Two idler axles cross the body of a walking toy, and each must keep a plastic crank on its left end parallel to one on its right. Along the axle, the floors of the two crank bores are 55 mm apart. Each bore is a D, 2.1 mm in diameter and 7.8 mm deep, with its flat 0.5 mm from the centre and small ribs that press the axle against it. The axle turns at up to 90 rpm in 2.4 mm holes in waxed plywood, from 10.75 to 13.25 mm in from each end. A leg pulls sideways with up to 2.6 N, 2.7 mm beyond the end. Children push the cranks on by hand, in ordinary dry rooms. That makes 10,000 axles a year.

The bores and bearings call for a 2 mm rod, 55 mm long, so each crank stops on its end. What remains is to set the two cranks in phase. A flat at each end, both in one plane, does it without a jig. Each leaves 1.5 mm of the diameter, so it lies 0.5 mm from the centre and meets the flat in the bore.

The flats are 8 mm long. That covers the full 7.8 mm of bore and stops 2.75 mm short of the bearing, where the rod must be round. The weakest section is where a flat begins: 2.6 N x 10.7 mm / 0.48 mm³ = 58 MPa, well within mild steel.

So I use cold-heading wire, C10C. The header cuts it to length, points it and forms one flat in the die; the other is trimmed in line with it. Chamfers of 0.3 mm lead into the cranks' ribs, and nickel keeps rust out of the bearings.

CAD program (build123d, mm):

```python
"""Idler axle. Plated wire. The flats at its two ends lie in one plane, and set its cranks in phase."""

from build123d import *

ON_PLANE = (Align.CENTER, Align.CENTER, Align.MIN)
PLY = 2.5
SIDE_PITCH = 36
ROD = 2
ROD_CHAMFER = 0.3
ROD_FLAT, ROD_FLAT_LENGTH = 1.5, 8                  # across the D at each end of an axle
END_PLAY = 0.45
HUB_LENGTH = 9
HUB_DEPTH = 7.8
SIDE_X = SIDE_PITCH / 2
CRANK_X = SIDE_X + PLY / 2 + END_PLAY + HUB_LENGTH
ROD_END_X = CRANK_X - HUB_LENGTH + HUB_DEPTH
AXLE_LENGTH = 2 * ROD_END_X

with BuildPart() as axle:
    Cylinder(ROD / 2, AXLE_LENGTH, align=ON_PLANE)
    chamfer(axle.edges().filter_by(GeomType.CIRCLE), ROD_CHAMFER)
    with Locations(*[(ROD_FLAT - ROD / 2, 0, z) for z in (0, AXLE_LENGTH - ROD_FLAT_LENGTH)]):
        Box(ROD, ROD, ROD_FLAT_LENGTH, align=(Align.MIN, Align.CENTER, Align.MIN), mode=Mode.SUBTRACT)

result = axle.part
```
